A jack's lifting screw is steadied at two places, so that small side loads from misaligned guides stay off its ball nut. The same bush must serve both places.

- Screw: 24.9 mm over its hardened lands, which are broken by ball tracks every 6.25 mm along the axis. It slides up to 26 mm/s over a 125 mm stroke. At one of the places the seat also turns round it, at up to 63 rpm.
- Seats: 32 mm H7 bores, one in iron and one in bronze. The first is 17 mm deep and ends at a 27 mm hole; the second is 12 mm deep and ends at a 29 mm hole.
- The bush must stay put without other parts.
- Grease is renewed monthly.
- Two per jack, so 1,200 a year.

Tin bronze slides well on hardened steel when grease is scarce, and tube stock leaves little to turn away. The bush is a plain ring.

Its outside is 32.06 mm, a 0.06 mm press in the 32 mm seats, so it needs no screw or adhesive. Pressing closes the bore by about 0.05 mm. I therefore turn the bore to 25.1 mm, which ends near 25.05 mm and leaves about 0.15 mm of play on the screw.

The length is 12 mm. That fills the shorter seat and spans nearly two track spacings, so the screw always has a land inside the bush. Chamfers of 0.5 mm on all four edges start the press fit and keep a sharp edge off the screw. Both ends are alike, so the bush can't be fitted the wrong way round.

The part in build123d (millimetres):

```python
"""Guide bush."""

from build123d import *

EDGE = 0.5
BUSH_D, BUSH_OD, BUSH_L, BUSH_PRESS = 25.1, 32, 12, 0.06  # the bore closes by 0.05 when pressed in
UP = (Align.CENTER, Align.CENTER, Align.MIN)
bore = BUSH_D
outside = BUSH_OD + BUSH_PRESS
width = BUSH_L
edge = EDGE

with BuildPart() as part:
    Cylinder(outside / 2, width, align=UP)
    Hole(bore / 2)
    if edge:
        chamfer(part.edges().filter_by(GeomType.CIRCLE), edge)

result = part.part
```
